Seals a flat joint of a motor's power outlet against water, to IP67.
- It lies in a groove 1.8 mm wide and 1 mm deep. The groove's middle line is a 28 x 28 mm square with its corners cut by 3.9 mm.
- The facing surface is flat, of metal or plastic, and closes fully on the groove's rim under four M2 screws.
- The groove faces down during assembly, so the seal must stay in by itself.
- Oil may splash it; -20 to 95 °C.
- Two joints per motor, so 200,000 a year.

The groove is no plain ring, so a bought O-ring would have to be forced round eight corners. I mould the gasket to the groove's own shape, in NBR, which bears oil and this heat.

- **Height:** 1.25 mm in a 1 mm groove. The joint closes on solid faces, so the squeeze is always 0.25 mm, or 20%.
- **Width:** 1.2 mm in a 1.8 mm groove. Rubber doesn't compress, it flows sideways. Between the pips the section fills less than 1.5 of 1.8 mm², so the small M2 screws needn't fight a full groove.
- **Edges:** rounded by 0.42 mm.
- **Pips:** two on each of the four long sides, 1.9 mm across. They grip the groove's walls by 0.05 mm a side, which keeps the gasket central and stops it from dropping out. They are 0.6 mm high, so they don't touch the sealing faces.

The part in CadQuery (millimetres):

```python
"""Power gasket."""

import math
import cadquery as cq

POWER_GASKET = (28, 28, 3.9)  # middle line: width, length, cut corner
POWER_GASKET_SECTION, POWER_GROOVE = (1.2, 1.25), (1.8, 1)  # width, height
PIP_H, PIP_GRIP = 0.6, 0.05  # pips keep each gasket in the middle of its groove, and from dropping out


def corners(width, length):
    return [(i * width / 2, j * length / 2) for i, j in ((1, 1), (-1, 1), (-1, -1), (1, -1))]


def octagon(width, length, corner, height, grow=0.0):
    """A rectangle with cut corners, grown evenly all round."""
    return (
        cq.Workplane("XY")
        .rect(width + 2 * grow, length + 2 * grow)
        .extrude(height)
        .edges("|Z")
        .chamfer(corner + grow * (2 - math.sqrt(2)))
    )


def frame(middle, width, height):
    """A band along the middle line of a gasket."""
    return octagon(*middle, height, width / 2).cut(octagon(*middle, height, -width / 2))


middle = POWER_GASKET
section = POWER_GASKET_SECTION
groove = POWER_GROOVE

width, length, _ = middle
band = frame(middle, *section).faces("|Z").edges().fillet(0.35 * section[0])
pips = (
    cq.Workplane("XY", origin=(0, 0, (section[1] - PIP_H) / 2))
    .pushPoints(corners(width, 0.4 * length) + corners(0.4 * width, length))
    .circle(groove[0] / 2 + PIP_GRIP)
    .extrude(PIP_H)
)

result = band.union(pips)
```
